- One of two upright rods on which a mower's cutter motor slides to set the cutting height.
- Datum: the floor of a blind socket in the moulded chassis. The socket is 10 mm deep and will be made to fit the rod.
- A plastic bridge, 3 mm thick, lies 99 mm above the datum and must hold the rod's upper end. It is fitted last, from above.
- The motor's carrier runs on two plain bearings, centred 34 mm apart. They are bought in standard bores, up to 12 mm outside.
- Worst load, from a 50 N push at the blades: 195 N at the lower bearing and 145 N the other way at the upper one, anywhere over the free 89 mm.
- The air is damp and nobody oils it. 120,000 a year.

Plain bearings need a smooth, rustproof shaft, so I start from ground stainless bar. Grade 303 machines easily, and the shop only has to work the ends.

The bearings come in standard bores, and 8 mm fits inside the 12 mm limit. With the carrier near the top, the two bearing forces bend the rod with about 3.8 N·m. Over a section modulus of 50 mm³ that is 76 MPa, a fraction of what the steel bears. At 6 mm it would be 180 MPa.

The rod is 98.5 mm long. It stops 0.5 mm short of the socket's floor, so its upper face always meets the bridge, where an M4 screw draws it tight. The thread is 9 mm deep, and the drilled hole runs on below it. Both ends have 0.5 mm chamfers, which lead the rod into the socket and the bearings onto the rod.

The model, in FreeCAD:

```python
"""Lift rod. Its lower end is on z = 0, which lies 0.5 mm above the socket's floor; ROD_Z gives the heights of both ends above the lawn."""

import FreeCAD as App
import Part
from FreeCAD import Vector

ROD_D = 8
ROD_Z = (103.5, 202)


def section(points):
    """A face (r, z) to revolve about z."""
    corners = [Vector(r, 0, z) for r, z in points]
    return Part.Face(Part.makePolygon(corners + corners[:1]))


long = ROD_Z[1] - ROD_Z[0]
rod = section([(0, 0), (ROD_D / 2 - 0.5, 0), (ROD_D / 2, 0.5), (ROD_D / 2, long - 0.5), (ROD_D / 2 - 0.5, long), (2, long), (2, long - 9),
               (1.65, long - 9), (1.65, long - 12.4), (0, long - 13)]).revolve(Vector(0, 0, 0), Vector(0, 0, 1), 360)

result = rod
Part.show(result)
```
